Needed: the bar that carries a touch-sensitive rubber edge across each end of an indoor robot. One design serves front and rear, 240 a year.

Datum: x runs inward from the bar's outer face, y sideways from the middle, z up from the frame's nuts.

1. Frame: four M6 nuts at x = 48 and 72, y = ±91.5, z = 0 mm.
2. Rubber edge: self-adhesive, 452 mm long, 25 mm high, centred at z = 19.5 mm on the outer face. Its lead, under 4 mm thick, leaves at the middle of its back.
3. Body panel: two feet, 16 mm square, stand on the bar at y = ±122 mm, each held by an M4 screw from below. They are at x = 71.7 mm at the rear and 92.9 mm at the front, and may lie 2 mm off sideways.
4. Front wheels: each tyre sweeps a circle of 86 mm radius about x = 177, y = ±190 mm, at the bar's height.
5. Load: 400 N inward, anywhere along the edge.

The hard case is 400 N at the very end of the rubber edge, 76 mm beyond the arm that supports it. The bar is mild steel sheet of 3.04 mm, laser-cut and bent once into an angle: a face 32 mm high and a flange 24 mm deep. At the arm's root the angle sees 400 × 76 = 30 N m, or about 85 MPa with the angle's skew bending. The load also acts 18 mm above the middle of the flange's thickness, and twists the angle with 400 × 18 = 7.2 N m, which adds about 44 MPa of shear. Together they come to about 115 MPa, half of the sheet's yield of 235 MPa.

Two arms run on from the flange to x = 100 mm, over the frame's nuts, with 6.6 mm holes. Their outer edges taper from y = 150 to 134 mm. Straight arms would come within about 3 mm of the front tyres; the taper leaves about 11 mm.

Each arm has slots for both positions of the panel's foot, so the same bar fits either end. The slots are 9 x 4.5 mm, long sideways, and take up the feet's scatter. An 8 mm hole in the face passes the edge's lead.

CAD program (OpenSCAD, mm):

```openscad
// Bumper bar.

$fn = 96;
eps = 0.01;

CLEAR_M4 = 4.5;  // clearance holes
CLEAR_M6 = 6.6;
RAIL_Y = 91.5;
RAIL_TOP = 69;
RIVET_NUT_HEAD = 1.5;  // head's height
BUMPER_REAR = -397;
BUMPER_FRONT = 367;
BUMPER_HALF = 222;
BUMPER_T = 3.04;
BUMPER_H = 32;
BUMPER_R = 3.2;
BUMPER_Z = RAIL_TOP + RIVET_NUT_HEAD;
BUMPER_BOLTS = [48, 72];
BUMPER_REACH = 100;
BUMPER_FLANGE = 24;
BUMPER_ARM = [RAIL_Y - 20, 150, 134];  // an arm's inner edge, and its outer edge at the flange and at its end
EDGE_H = 25;
EDGE_Z = BUMPER_Z + BUMPER_H - EDGE_H / 2;
WALL = 3;
END_LEAN = 15;
END_SLOPE = tan(END_LEAN);
REAR_FACE = -384;
REAR_FLAT = [165, 247];
FRONT_FACE = 326;
FRONT_FLAT = [140, 222];
LUG_H = 16;
LUG_SLOT = 9;
FOOT_Y = 122;
FOOT_L = 39;
FOOT_RISE = 22;
FOOT_Z = BUMPER_Z + BUMPER_T;
GLUE = 0.1;
SIDES = [-1, 1];  // right, left

// Where an end panel's face lies at that height, up to its knee.
function end_x(face, flat, z, inset = 0) =
    let (past = max(z - flat[1], flat[0] - z, 0))
    face - sign(face) * (past * END_SLOPE + inset * norm([1, past > 0 ? END_SLOPE : 0]));

// the rear panel's lugs are bonded to it in a fixture; the front panel is screwed to its own
LUG_Z = FOOT_Z + FOOT_RISE + LUG_H / 2;
FOOT_XS = [
    end_x(REAR_FACE, REAR_FLAT, LUG_Z, WALL + GLUE) + FOOT_L,
    end_x(FRONT_FACE, FRONT_FLAT, LUG_Z, WALL) - FOOT_L
];
FOOT_HOLES = [FOOT_XS[0] - BUMPER_REAR, BUMPER_FRONT - FOOT_XS[1]];

function unit(v) = v / norm(v);

// The points of a corner p of radius r, between its neighbours a and b.
function corner(a, p, b, r) =
    r == 0 ? [p] :
    let (
        u = unit(a - p),
        v = unit(b - p),
        half = acos(u * v) / 2,
        centre = p + unit(u + v) * r / sin(half),
        first = p + u * r / tan(half) - centre,
        start = atan2(first.y, first.x),
        sweep = sign(cross(p - a, b - p)) * (180 - 2 * half),
        n = ceil($fn * abs(sweep) / 360)
    )
    [for (i = [0:n]) centre + r * [cos(start + sweep * i / n), sin(start + sweep * i / n)]];

// A profile through corners [u, v, radius].
module outline(points) {
    n = len(points);
    xy = [for (p = points) [p[0], p[1]]];
    polygon([
        for (i = [0:n - 1])
            each corner(xy[(i + n - 1) % n], xy[i], xy[(i + 1) % n], points[i][2])
    ]);
}

// The section of the bent sheet.
module folded() {
    outline([
        [0, BUMPER_H, 0],
        [0, 0, BUMPER_R + BUMPER_T],
        [BUMPER_REACH + 1, 0, 0],
        [BUMPER_REACH + 1, BUMPER_T, 0],
        [BUMPER_T, BUMPER_T, BUMPER_R],
        [BUMPER_T, BUMPER_H, 0]
    ]);
}

// The flange and its arms, from the left end round to the right, both at that x.
module bumper_plan(start) {
    half = [
        [start, BUMPER_HALF, 0],
        [BUMPER_FLANGE, BUMPER_HALF, 4],
        [BUMPER_FLANGE, BUMPER_ARM[1], 8],
        [BUMPER_REACH, BUMPER_ARM[2], 6],
        [BUMPER_REACH, RAIL_Y - 11, 4],
        [BUMPER_FLANGE, BUMPER_ARM[0], 8]
    ];
    outline(concat(half, [
        for (i = [len(half) - 1:-1:0]) [half[i][0], -half[i][1], half[i][2]]
    ]));
}

module slot(length, width) {
    hull()
        for (s = SIDES)
            translate([0, s * (length - width) / 2])
                circle(d = width);
}

difference() {
    intersection() {
        rotate([90, 0, 0])
            linear_extrude(2 * (BUMPER_HALF + 1), center = true)
                folded();
        translate([0, 0, -eps])
            linear_extrude(BUMPER_H + 2 * eps)
                bumper_plan(-1);
    }

    translate([0, 0, -eps])
        linear_extrude(BUMPER_T + 2 * eps)
            for (s = SIDES) {
                for (x = BUMPER_BOLTS)
                    translate([x, s * RAIL_Y])
                        circle(d = CLEAR_M6);
                for (x = FOOT_HOLES)
                    translate([x, s * FOOT_Y])
                        slot(LUG_SLOT, CLEAR_M4);
            }

    // the switch edge's lead
    translate([-eps, 0, EDGE_Z - BUMPER_Z])
        rotate([0, 90, 0])
            cylinder(r = 4, h = BUMPER_T + 2 * eps);
}
```
